A bench furnace carries its transformer in a folded steel base. This part lies across the base's thin floor and takes half the transformer's weight. Measure x from the middle of the base, z from the floor's upper face.

- Base: 2 mm floor, 621 mm wide inside; each side wall rises 314 mm from a bend of 2 mm inner radius.
- Transformer: about 65 kg (5.2 litres of core at 7.65 kg/l make 40 kg; copper and clamps add about 25 kg). Its feet rest at z = 20 mm, centred on x = ±120 mm, and M6 bolts come down from above at x = ±157 mm.
- Two wiring ducts stand at the same height, each held by an M4 screw from above at x = -190 and -255 mm.
- Nobody can reach under the part once it is in place.
- Room: 25 mm to either side of its axis.
- Dry indoor air; 120 a year.

A 2 mm floor would sag under 65 kg, so the load has to reach the tall side walls. I span the base with a channel, 40 mm wide and 20 mm high, that stands on its toes. The height puts its back at the level of the transformer's feet.

It is 616 mm long. That leaves 2.5 mm at each end, just clear of the floor's bends, so the load comes down right beside the walls.

Each end takes about 160 N, and the weight comes down 188 mm from it. With no help from the floor, that gives 160 x 188 / 399 = 75 MPa at the toes between the feet, which 2 mm DC01 bears.

The hollow is closed once the toes are stitch-welded to the floor. Press-in nuts, two M6 and two M4, therefore go into the back first, and the 18 mm below it takes nuts and bolt tips. The blank is laser-cut and folded twice, then powder-coated after welding with the threads masked.

CAD program (OpenSCAD, mm):

```openscad
// Bed channel. Carries the transformer right out to the side walls, and the ducts.

$fn = 96;

WIDTH = 625;
TB = 2;
CLINCH_4 = 5.4;  // shank
CLINCH_6 = 8.7;
RIB_W = 40;
RIB_H = 20;
BED_L = WIDTH - 4 * TB - 1;
CORE_L = 300;
LIMB = 60;
CLAMP_HOLE = 37;
YOKE_X = (CORE_L - LIMB) / 2;
BED_X = YOKE_X + CLAMP_HOLE;
DUCT_XS = [-190, -255];
SIDES = [-1, 1];
eps = 0.01;

// Drills down through the web of the channel.
module drill(xs, d) {
    for (x = xs)
        translate([x, 0, RIB_H - TB - eps])
            cylinder(d = d, h = TB + 2 * eps);
}

// A block with its two top corners rounded, from the given bottom up to h.
module arch(w, h, r, bottom = 0) {
    hull() {
        for (s = SIDES)
            translate([s * (w / 2 - r), h - r])
                circle(r);
        translate([-w / 2, bottom])
            square([w, h - r - bottom]);
    }
}

// It runs along x, and stands on its toes.
module channel(length, t = TB) {
    rotate([90, 0, 90])
        linear_extrude(length, center = true)
            difference() {
                arch(RIB_W, RIB_H, 2 * t);
                arch(RIB_W - 2 * t, RIB_H - t, t, -eps);
            }
}

module floor_channel(length) {
    difference() {
        channel(length);
        drill([for (s = SIDES) s * BED_X], CLINCH_6);
    }
}

difference() {
    floor_channel(BED_L);
    drill(DUCT_XS, CLINCH_4);
}
```
